- Folding arm that carries one rotor motor of a 280 g drone.
- Datum: hinge axis at x 0, x toward the motor, underside at z 0.
- Hinge: 2.97 mm upright pin. A ring cam (10.2 outside, 5.7 bore, 1.9 thick) has its crests at z 7.1 and 1.8 mm keyways at 31.8°, 151.8° and 271.8°. A sliding follower above it has a 4.96 mm bore.
- The body's pocket is 13.8 mm round and runs from z -0.2 to 10.7 at the eye. In its roof, on the hinge axis, a 7.26 mm bore for the follower's spring also gives the hub's end room. The open stop is at y -6.5, x 4 to 12.
- Motor axis at x 95.6, seat at z 6.5, three M2 threads on a 12 mm circle. The 23 mm bell turns from 4.5 mm above the seat.
- Three 1 mm leads and one 0.8 mm coaxial lead run to the hinge and leave at 165°. The plug needs a 2.8 x 10.4 mm way.
- A 1.1 mm plate closes the underside. A leg below takes a screw at x 110.
- Thrust 1.6 N, torque 0.02 N m, hinge detent 0.2 N m.
- 50,000 a year.

The arm is mostly a wire duct that must stay straight, so I mould it in ABS as a channel with 1.1 mm walls, open below. The closing plate makes it a box. Thrust then gives 1.6 N x 78 mm = 125 N mm where the beam leaves the eye, under 1 MPa.

The beam tapers from 13 to 10.6 mm in width. Its top slopes from a ridge, 15.3 mm high near the root, where bending is greatest.

A hub rises through the cam and guides the follower. Its reamed 3.0 mm bore is 10.9 mm long, so 0.03 mm of play becomes only about 0.3 mm at the motor. Three tapered keys hold the cam, and a strut backs the wall that meets the open stop.

The motor sits in a 24.6 mm cup whose rim ends 0.7 mm below the bell. Its floor has holes for screws, plug and cooling air. A recess beyond the cup sinks the leg's screw.

The model, in CadQuery:

```python
"""Front left arm."""

import math
import cadquery as cq

WALL = 1.1
DRAFT, PIN_DRAFT, SHUT_OFF = 1.0, 0.6, 3.0  # degrees; the last at edges along which the mould's halves shut on each other
INSIDE_R, RIB_R, WEB_R = WALL / 2, 0.5, 0.4  # in the corners between walls, at the roots of ribs and bosses, and of the webs in the arms
SCREW_HEAD_H = 1.4
CLEAR_D = 2
FRONT_LENGTH = 95.6
FRONT_OPEN = -27.8
FRONT_FOLD = 114.7
EYE_R, TIP_HALF, TAPER_FROM, RIB_X = 6.5, 5.3, 15, 12.5
FRONT_EYE_H = 10.5
FRONT_CUP_H = 10.3
FRONT_TOP = [(-9, FRONT_EYE_H, 5, FRONT_EYE_H), (11, FRONT_EYE_H, 5, FRONT_EYE_H), (18, 10.3, 5.2, 15.3), (73, 8.2, 0, 9.4), (82.5, FRONT_CUP_H, 0, FRONT_CUP_H), (112, FRONT_CUP_H, 0, FRONT_CUP_H)]
CUP_D, CUP_BORE, CUP_DEPTH, CUP_FLOOR, CUP_BLEND_R = 24.6, 21.6, 3.8, 1.4, 12
EYE_TOP = 1.6
FRONT_NOTCH = 165
COVER_T = 1.1
COVER_SEAT = 0.6
FRONT_STRIP = (28, 63.5)
LEG_SCREW, LEG_HEAD_DROP = 14.4, 3.3
LEG_HEAD = [(6.4, 5.6), (11.5, 6), (17.6, 3.5)]  # half outline, from the motor's axis
PIN_BORE = 3
HUB_D, BUSH_D, BUSH_H, BUSH_R = 5.6, 4.8, 3.8, 0.3
FRONT_CAM_Z = 7.1
CAM_D = 10.4
CAM_H = 1.9
CAM_FLOOR = 1
CAM_KEY = (1.8, 0.8)
LOBES = 3
OVER_STOP = 4  # degrees by which the cam's seat lies beyond the open stop; it lies 1.3 beyond the folded stop
MOTOR_BOLT_R = 6
MOTOR_CLEAR_D = 2.3
MOTOR_PLUG_WAY = (2.8, 10.4)


def lean(height, degrees=DRAFT):
    return abs(height) * math.tan(math.radians(degrees))


def polar(r, degrees, centre=(0, 0)):
    return (centre[0] + r * math.cos(math.radians(degrees)), centre[1] + r * math.sin(math.radians(degrees)))


def inset(points, by):
    """The outline with each side moved inward."""
    points = [cq.Vector(*p) for p in points]
    way = math.copysign(1, sum(a.cross(b).z for a, b in zip(points, points[1:] + points[:1])))
    moved = []
    for a, b, c in zip(points[-1:] + points[:-1], points, points[1:] + points[:1]):
        m, n = (cq.Vector(0, 0, way).cross(side.normalized()) for side in (b - a, c - b))
        moved.append((b + (m + n) * (by / (1 + m.dot(n)))).toTuple()[:2])
    return moved


def prism(points, z0, z1, draft=DRAFT):
    """The outline at z0, narrowing toward z1."""
    rings = ((points, z0), (inset(points, lean(z1 - z0, draft)), z1))
    return cq.Solid.makeLoft([cq.Wire.makePolygon([cq.Vector(x, y, z) for x, y in ring], close=True) for ring, z in rings], True)


def pad(x0, x1, y0, y1, z0, z1, draft=DRAFT):
    return prism([(x0, y0), (x1, y0), (x1, y1), (x0, y1)], z0, z1, draft)


def rib(a, b, thickness, z0, z1, draft=0.5):
    a, b = cq.Vector(*a), cq.Vector(*b)
    side = cq.Vector(0, 0, thickness / 2).cross((b - a).normalized())
    return prism([p.toTuple()[:2] for p in (a - side, b - side, b + side, a + side)], z0, z1, draft)


def post(at, d, z0, z1, draft=DRAFT):
    """A round post or core pin of diameter d at z0, narrowing toward z1."""
    start, way = cq.Vector(at[0], at[1], z0), cq.Vector(0, 0, math.copysign(1, z1 - z0))
    if draft == 0:
        return cq.Solid.makeCylinder(d / 2, abs(z1 - z0), start, way)
    return cq.Solid.makeCone(d / 2, d / 2 - lean(z1 - z0, draft), abs(z1 - z0), start, way)


def turned(profile):
    """A solid of revolution about the upright axis, from points (r, z)."""
    return cq.Workplane("XZ").polyline(profile).close().revolve(360, (0, 0, 0), (0, 1, 0))


def group(*solids):
    """Several solids, to be joined or cut in one go."""
    return cq.Workplane().add(list(solids))


def common(a, *others):
    """What a has in common with all the others."""
    for other in others:
        a = cq.Compound.makeCompound(a.intersect(other).clean().Solids())
    return a


def level(edge, *heights):
    """Whether the edge lies flat at one of the heights."""
    return any(all(abs(edge.positionAt(t).z - z) < 0.01 for t in (0, 0.5, 1)) for z in heights)


def touches(edge, shape):
    """Whether the edge's middle lies on the shape."""
    return shape.distance(cq.Vertex.makeVertex(*edge.positionAt(0.5).toTuple())) < 0.01


def round_end(solid, z, radius=INSIDE_R):
    """The solid with its edges at that height rounded."""
    return solid.fillet(radius, [e for e in solid.Edges() if level(e, z)])


def prong_angles():
    return [180 + 360 / LOBES * k for k in range(LOBES)]


def beam_half(along, length):
    return EYE_R + (TIP_HALF - EYE_R) * max(along - TAPER_FROM, 0) / (length - 20 - TAPER_FROM)


def blend_start(length):
    """Where the beam begins to widen into the cup."""
    return length - math.sqrt((CUP_D / 2 + CUP_BLEND_R) ** 2 - (TIP_HALF + CUP_BLEND_R) ** 2)


def arm_plan(length, less, z):
    """Eye, tapered beam, blends and motor cup, seen from above."""
    eye, tip, cup, blend, blend_x = EYE_R - less, TIP_HALF - less, CUP_D / 2 - less, CUP_BLEND_R + less, blend_start(length)
    turn = math.degrees(math.atan2(tip + blend, blend_x - length))
    meet, halfway = polar(cup, turn, (length, 0)), polar(blend, (turn + 180 + 270) / 2, (blend_x, tip + blend))
    return (
        cq.Workplane("XY", origin=(0, 0, z))
        .moveTo(0, eye)
        .lineTo(TAPER_FROM, eye)
        .lineTo(blend_x, tip)
        .threePointArc(halfway, meet)
        .threePointArc((length + cup, 0), (meet[0], -meet[1]))
        .threePointArc((halfway[0], -halfway[1]), (blend_x, -tip))
        .lineTo(TAPER_FROM, -eye)
        .lineTo(0, -eye)
        .threePointArc((-eye, 0), (0, eye))
        .close()
        .val()
    )


def top_rows(rows, drop):
    """Distance from the hinge, place and height of the ridge, and the slope's height 15 off the middle."""
    for k, (x, low, ridge_y, ridge) in enumerate(rows):
        edge = low - (ridge - low) / (ridge_y + EYE_R) * (15 - EYE_R) * (k < 4)
        down = drop and (drop + EYE_TOP - WALL if k < 2 else drop * 1.1)
        yield x, ridge_y, ridge - down, edge - down


def arm_top(rows, drop):
    """All that lies under the arm's sloping top and its ridge."""
    wires = [
        cq.Wire.makePolygon([cq.Vector(x, y, z) for y, z in ((-15, -6), (15, -6), (15, ridge), (ridge_y, ridge), (-15, edge))], close=True)
        for x, ridge_y, ridge, edge in top_rows(rows, drop)
    ]
    return cq.Solid.makeLoft(wires, True).clean()


def arm_sides(length, wall):
    return cq.Solid.makeLoft([arm_plan(length, wall + math.copysign(lean(z), z), z) for z in (-(wall > 0), 17)], True)


def arm_body(length, rows, wall=0.0):
    return common(arm_sides(length, wall), arm_top(rows, wall))


def between(rows, x):
    """The row at x, on straight lines through the given ones."""
    a, b = next((a, b) for a, b in zip(rows, rows[1:]) if x <= b[0])
    return [u + (v - u) * (x - a[0]) / (b[0] - a[0]) for u, v in zip(a, b)][1:]


def channel_roof(length, rows):
    """All that lies under the wire channel's roof, whose round shoulders run out in the side walls."""
    roof, start, blend, wires = list(top_rows(rows, WALL)), blend_start(length), CUP_BLEND_R + WALL, []
    flare = [(start + dx, TIP_HALF + blend - math.sqrt(blend ** 2 - dx ** 2)) for dx in (0, 2, rows[4][0] - start, 5.5, 7)]
    halves = [(rows[0][0], EYE_R), (TAPER_FROM, EYE_R), *flare, (length - 7, 15), (rows[-1][0], 15)]
    for x in sorted({start / 2, *(round(row[0], 6) for row in (*rows, *halves))}):
        (half,), (ridge_y, ridge, edge) = between(halves, x), between(roof, x)
        slope = lambda y: (y, ridge - (ridge - edge) * (ridge_y - y) / (ridge_y + 15))
        left, right = (half - WALL - lean(z) for z in (slope(-half)[1], ridge))
        outline = [(-left - 1.5, -6), (right + 1.5, -6), (right, ridge), slope(min(ridge_y, right - 1.5)), slope(-left)]
        ring = cq.Wire.makePolygon([cq.Vector(x, y, z) for y, z in outline], close=True)
        wires.append(ring.fillet2D(INSIDE_R, [v for v in ring.Vertices() if v.Z > 0 and abs(v.Y) > min(left, right) - 0.1]))
    return cq.Solid.makeLoft(wires, True)


def hung_post(at, d, z0, roof, draft):
    """A post that widens from z0 to the roof, into which it runs with a fillet."""
    solid = post(at, d, z0, roof + 0.5, -draft).fuse(post(at, d + 3, roof + 0.02, roof + 1, 0))
    return solid.fillet(INSIDE_R, sorted((e for e in solid.Edges() if level(e, roof + 0.02)), key=lambda e: e.Length())[:1])


def arm_room(length, rows, eye_z, cup_z):
    """The wire channel and the rooms under the cam's well and the motor's cup, with round corners."""
    sides, (eye_roof, *_, cup_roof) = arm_sides(length, WALL), (row[2] for row in top_rows(rows, WALL))
    room = common(sides, channel_roof(length, rows))
    room = room.cut(hung_post((0, 0), 2 * EYE_R - 0.6, eye_z, eye_roof, PIN_DRAFT), hung_post((length, 0), CUP_D - 0.6, cup_z, cup_roof, DRAFT)).Solids()[0]
    walls = sides.Shells()[0]
    room = room.fillet(INSIDE_R, [e for e in room.Edges() if level(e, eye_z, cup_z) and touches(e, walls)])
    room = room.cut(post((0, 0), HUB_D, -2, 16, 0)).clean().Solids()[0]
    return room.fillet(RIB_R, [e for e in room.Edges() if e.IsClosed() and level(e, eye_z)])


def webbed(room, *webs):
    """The room less each web, which meets its walls in fillets."""
    for web in webs:
        walls, room = room.Shells()[0], room.cut(web).clean().Solids()[0]
        roots = [e for e in room.Edges() if touches(e, web) and touches(e, walls)]
        room = room.fillet(WEB_R, [e for e in roots if not level(e, web.BoundingBox().zmin)])
    return room


def leg_outline(half, length=0.0):
    return [*((length + x, -y) for x, y in half), *((length + x, y) for x, y in reversed(half))]


def cover_seats(length, strip):
    """Short ribs on the channel's walls, on which the cover comes to rest."""
    places = [(x, beam_half(x, length) - WALL - COVER_SEAT) for x in (RIB_X, sum(strip) / 2, length - 20)]
    return [rib((x, side * y), (x, side * EYE_R), WALL, COVER_T, 16, -PIN_DRAFT) for x, y in places for side in (1, -1)]


def motor_bolts(length=0.0):
    return [polar(MOTOR_BOLT_R, 120 * k, (length, 0)) for k in range(3)]


def head_pockets(length, cup_h):
    """They core out the leg's head on both sides of its screw"""
    pockets = [prism([(length + x, side * y) for x, y in ((12.1, 2), (15, 2), (15, 3.4), (12.1, 4.5))], -0.1, cup_h - LEG_HEAD_DROP - SCREW_HEAD_H - WALL) for side in (1, -1)]
    return [pocket.fillet(RIB_R, [e for e in pocket.Edges() if not level(e, -0.1)]) for pocket in pockets]


def leg_screw_recess(length, floor, top):
    """Its corners are round, but for the one that the screw's head stands close to."""
    recess = prism(leg_outline([(CUP_D / 2 + 0.3, 4.3), (LEG_HEAD[2][0] + 0.5, 1.7)], length), floor, top, -2)
    return recess.fillet(RIB_R, [e for e in recess.Edges() if abs(e.Center().y) > 2.5 and not level(e, top)])


def wire_notch(heading, cam_z):
    return rib(polar(EYE_R - 2.4, heading), polar(EYE_R + 2, heading), 4.5, -1, cam_z - CAM_H - CAM_FLOOR, SHUT_OFF)


def cam_seat(heading, fold):
    """Where one valley of the cam lies on a left arm."""
    return prong_angles()[0] + math.copysign(OVER_STOP, fold) - heading


def cam_keys(seat, z0, z1):
    """Tapered ribs, one under each crest of the cam."""
    angles = [seat + 360 / LOBES * (k + 0.5) for k in range(LOBES)]
    return [rib(polar(HUB_D / 2 - 0.5, angle), polar(CAM_D / 2 + 0.5, angle), CAM_KEY[0], z0, z1, 10) for angle in angles]


def arm_hub(cam_z):
    """The hub carries the cam."""
    floor, step, top = cam_z - CAM_H, cam_z - BUSH_R, cam_z + BUSH_H
    hub = turned([(0, 0), (HUB_D / 2, 0), (HUB_D / 2 + 0.06, floor - 0.5), (HUB_D / 2, floor), (HUB_D / 2, step), (BUSH_D / 2, step), (BUSH_D / 2 - 0.03, top - 0.2), (BUSH_D / 2 - 0.2, top), (0, top)])
    return hub.edges("%CIRCLE").filter(lambda e: level(e, step) and e.radius() < HUB_D / 2 - 0.1).fillet(BUSH_R)


def arm(length, rows, cam_z, cup_h, strip, heading, fold, notch):
    seat, head_h, cam_floor = cup_h - CUP_DEPTH, cup_h - LEG_HEAD_DROP, cam_z - CAM_H
    motor, screw, inside, bore, top = (length, 0), (length + LEG_SCREW, 0), arm_body(length, rows, WALL / 2), PIN_BORE / 2, cam_z + BUSH_H
    slope = (
        cq.Workplane("XZ")
        .polyline([(length + x, z) for x, z in ((0, -1), (20, -1), (20, head_h), (LEG_HEAD[2][0], head_h), (CUP_D / 2 - 2, cup_h - 0.8), (0, cup_h - 0.8))])
        .close()
        .extrude(10, both=True)
    )
    body = cq.Workplane(obj=arm_body(length, rows)).union(common(prism(leg_outline(LEG_HEAD, length), 0, cup_h, 0.6), slope.val()))

    # Wire channel, cup floor, the cam's well, hub, cross ribs and the cover's seats. A web ties the hub to the beam, and a strut backs the side wall where it meets the open stop.
    root_rib, middle_rib = (pad(x - 0.55, x + 0.55, -7, 7, cam_floor + 0.4, 16, -PIN_DRAFT) for x in (RIB_X, sum(strip) / 2))
    web, strut = (rib((0, 0), end, 1, COVER_T, 16, -PIN_DRAFT) for end in ((RIB_X, 0), (8, -math.copysign(EYE_R, fold))))
    body = (
        body.cut(webbed(arm_room(length, rows, cam_floor - CAM_FLOOR, seat - CUP_FLOOR), middle_rib, web))
        .union(common(root_rib, inside))
        .union(group(*(common(seat_rib, inside) for seat_rib in cover_seats(length, strip))))
        .union(common(strut, inside))
        .cut(round_end(post((0, 0), CAM_D + 0.2, cam_floor, 16, -PIN_DRAFT), cam_floor))
        .union(arm_hub(cam_z))
        .union(group(*cam_keys(cam_seat(heading, fold), cam_floor, cam_floor + CAM_KEY[1])))
        .cut(turned([(0, 0), (bore + 0.15, 0), (bore, 0.15), (bore, top - 0.3), (bore + 0.2, top), (0, top)]))
        .cut(wire_notch(notch, cam_z))
    )

    # The motor's cup, with holes for its shaft, screws, plug and cooling air
    plug_way = cq.Workplane("XY", origin=(length - 7.8, 0, seat - 2)).rect(*MOTOR_PLUG_WAY).extrude(3).edges("|Z").fillet(1.2)
    body = (
        body.cut(group(round_end(post(motor, CUP_BORE, seat, cup_h + 1, -DRAFT), seat), post(motor, 3.4, seat - 2, seat + 1, 0), *(post(at, MOTOR_CLEAR_D, seat - 2, seat + 1, 0) for at in motor_bolts(length))))
        .cut(plug_way)
        .cut(group(*(post(polar(8.4, angle, motor), 3.4, seat - 2, seat + 1, 0) for angle in (60, -60))))
        .cut(group(leg_screw_recess(length, head_h - SCREW_HEAD_H, cup_h), post(screw, CLEAR_D - 0.1, -1, head_h, -PIN_DRAFT), *head_pockets(length, cup_h)))
        .cut(pad(length + LEG_HEAD[2][0] - 0.8, length + 20, -1.6, 1.6, -1, head_h + 1, -DRAFT))  # the upper end of the leg's groove
    )
    return body


def make_front_left_arm():
    return arm(FRONT_LENGTH, FRONT_TOP, FRONT_CAM_Z, FRONT_CUP_H, FRONT_STRIP, FRONT_OPEN, FRONT_FOLD, FRONT_NOTCH)


result = make_front_left_arm()
```
